Two upright plates carry the rollers of a bench tray sealer. This part joins them low down and sets the distance between them. Heights are from the machine's floor.
- The plates are 12 mm thick, with inner faces 210 mm apart. The roller's ball bearings sit in both, so they must stay parallel.
- Each plate has two 5.5 mm holes, 13 mm apart on a level line 40 mm up. M5 x 25 screws come through them from outside.
- The frame is handled by itself before it is screwed to the floor.
- A spring washer behind one bearing pushes the plates apart with up to 63 N, 165 mm up.
- In use the plates are screwed to the floor, and a hood is screwed across both of them about 200 mm up.
- A drip tray, lifted until its rim is 31 mm up, must pass underneath.
- Spilt sample, detergent and alcohol can reach it.
- Yearly need: 400.

What matters here is the length, because it sets the spacing of the bearings. A plain bar with square ends does that, so I saw it from 25 x 10 mm flat 6061-T6 and mill the ends to 210 mm.

The bar lies flat. Its underside is then 35 mm above the floor, 4 mm over the raised drip tray.

Each end has two M5 threads, 13 mm apart. With a single screw the bar could turn, and the frame could rack while it is handled. The screws lose 12 mm in the plate and enter the bar by 13 mm; the full thread is 16 mm deep, so they clamp before they bottom. A thickness of 10 mm leaves 2.5 mm of metal above and below each thread.

The washer pushes 125 mm above the bar and so bends it. If the bar alone held the plates, it would see 63 x 125 / (25 x 10² / 6) = 19 MPa, which is low for this alloy. But with I = 25 x 10³ / 12 = 2083 mm⁴, each plate would lean by 63 x 125 x 210 / (2 x 69 000 x 2083) = 0.0058 rad, or 0.33°, which is too much for ball bearings. So the bar only spaces the plates; the floor and the hood keep them parallel, and both must be screwed on before the roller is heated. The aluminium needs no coating against the occasional splash.

The model, in CadQuery:

```python
"""Tie bar. x runs along it; the origin is in the middle of its top face, 45 mm above the floor."""

import cadquery as cq

PITCH = {3: 0.5, 4: 0.7, 5: 0.8, 6: 1}
SPAN = 105
TIE_W = 25
TIE_SCREW_Y = 6.5
BAR_T = 10


def tapped(body, face, points, size, depth):
    """Blind thread, drilled three pitches deeper."""
    return (
        body.faces(face)
        .workplane(centerOption="CenterOfBoundBox")
        .pushPoints(points)
        .hole(size, depth)
        .faces(face)
        .workplane(centerOption="CenterOfBoundBox")
        .pushPoints(points)
        .hole(size - PITCH[size], depth + 3 * PITCH[size])
    )


length = 2 * SPAN
width = TIE_W
end_holes = [(-TIE_SCREW_Y, 0), (TIE_SCREW_Y, 0)]

bar = cq.Workplane("XY").box(length, width, BAR_T).translate((0, 0, -BAR_T / 2))
for end in ("<X", ">X"):
    bar = tapped(bar, end, end_holes, 5, 16)

result = bar
```
